A motor shaft drives an abrasive belt and, outside it, a polishing buff. This part joins all three. Distances are from the end of the motor's boss, outward.

- Shaft: 5 mm, 16 mm long, with a flat 2 mm from the axis over its outer 14 mm.
- Two 8 mm screw heads, 29 mm apart across the axis, stand up to 2.4 mm.
- Belt: 30 mm wide, its middle at 21 mm. It must run at 10 m/s or more at 8,000 rpm and must not wander into the buff.
- Buff: 10 mm bore, 15.6 mm thick at its clamped middle, inner face at 41.2 mm. Users replace it.
- Seen from the buff's end, the shaft turns clockwise; work drags the buff back.
- Belt pull up to 50 N; torque 0.115 N·m.
- 3,000 a year.

One turned piece in 6061 aluminium keeps the belt's track and the buff's seat on the same axis, with little weight on a thin shaft. The rims, crown and shaft bore are cut in one chucking.

The track is 26 mm across: π × 0.026 × 8,000 / 60 = 10.9 m/s. It is crowned by 0.3 mm on the radius to centre the belt. Rims of 30 mm stand 32 mm apart and leave the belt 1 mm each way.

An 18 mm hub, 3 mm long, passes between the motor's screw heads, so that the rim starts beyond them. The bore's end seats on the shaft and fixes the belt's line. Two M4 set screws on the flat carry the torque; they sink below the track.

The buff sits on a 9.9 mm journal only 10 mm long. That is shorter than the buff, so the washer always squeezes it. The M6 thread in the end is left-handed, so drag tightens the screw.

The model, in FreeCAD:

```python
"""Drive roller. The crown centres the belt and the rims keep it off the buff. The bore's end seats on the shaft.
The buff's screw is left-handed, so that the drag tightens it.
z runs outward from the hub's end, which lies 0.5 mm beyond the end of the motor's boss"""

from math import radians, tan
import FreeCAD as App
import Part
from FreeCAD import Vector

PLATE = 2.5
FRAME_X = 95.5
FRAME_FACE = FRAME_X + PLATE
BOSS_L = 4.5
SHAFT_D = 5
SHAFT_L = 16
HUB_GAP = 0.5
IDLER_L = 39
CROWN = 0.3
CROWN_LAND = 18
COLLAR_T = 1
IDLER_X = FRAME_FACE + PLATE + COLLAR_T
BELT_X = IDLER_X + IDLER_L / 2
ROLLER_X, ROLLER_D, HUB_D, HUB_L = FRAME_X + BOSS_L + HUB_GAP, 26, 18, 3
RIM_D, RIM_T = 30, 1.5
ROLLER_SET_ZS = (7.5, 13)
SHAFT_IN, SHAFT_DRILL = SHAFT_L - HUB_GAP, (4.8, 18)
SEAT_D, JOURNAL_D, JOURNAL_L = 20, 9.9, 10  # the journal is shorter than any buff, so the washer always squeezes
BUFF_SCREW = 6
BUFF_TAP = 18
BUFF_DRILL = (5, 20)
BUFF_X = 149
BUFF_CORE = 14
PATCH_T = 0.8
TRACK_Z = BELT_X - ROLLER_X
TRACK_W, TRACK_FLAT = 2 * (TRACK_Z - HUB_L - RIM_T), 2
RIMS_END = TRACK_Z + TRACK_W / 2 + RIM_T
SEAT_Z = BUFF_X - BUFF_CORE / 2 - PATCH_T - ROLLER_X
ROLLER_L = SEAT_Z + JOURNAL_L


def turned(*points):
    """Solid of revolution about z from (radius, z) corners."""
    corners = [Vector(r, 0, z) for r, z in points]
    profile = Part.Face(Part.makePolygon(corners + corners[:1]))
    return profile.revolve(Vector(0, 0, 0), Vector(0, 0, 1), 360)


def drilled(d, depth):
    """A drilled hole from z = 0 downward, with its 118 degree point."""
    return turned((0, 0), (d / 2, 0), (d / 2, -depth), (0, -depth - d / 2 / tan(radians(59))))


def roller_track():
    """(radius, z) corners of the crown, from rim to rim."""
    r, end = ROLLER_D / 2, TRACK_W / 2
    half = [(r - CROWN, end), (r - CROWN, end - TRACK_FLAT), (r, CROWN_LAND / 2)]
    return [(x, TRACK_Z - z) for x, z in half] + [(x, TRACK_Z + z) for x, z in reversed(half)]


hub, rim, seat, journal = HUB_D / 2, RIM_D / 2, SEAT_D / 2, JOURNAL_D / 2
roller = turned((0, 0), (hub, 0), (hub, HUB_L), (rim, HUB_L), (rim, HUB_L + RIM_T), *roller_track(), (rim, RIMS_END - RIM_T), (rim, RIMS_END),
                (seat, RIMS_END), (seat, SEAT_Z), (journal, SEAT_Z), (journal, ROLLER_L - 0.5), (journal - 0.5, ROLLER_L), (0, ROLLER_L))

shaft_bore = Part.makeCylinder(SHAFT_D / 2, SHAFT_IN)
roller = roller.cut(drilled(*SHAFT_DRILL).rotated(Vector(0, 0, 0), Vector(1, 0, 0), 180)).cut(shaft_bore)

buff_thread = Part.makeCylinder(BUFF_SCREW / 2, BUFF_TAP, Vector(0, 0, ROLLER_L - BUFF_TAP))
roller = roller.cut(drilled(*BUFF_DRILL).translated(Vector(0, 0, ROLLER_L))).cut(buff_thread)

set_screws = [Part.makeCylinder(2, ROLLER_D, Vector(0, 0, z), Vector(-1, 0, 0)) for z in ROLLER_SET_ZS]
result = roller.cut(set_screws)
Part.show(result)
```
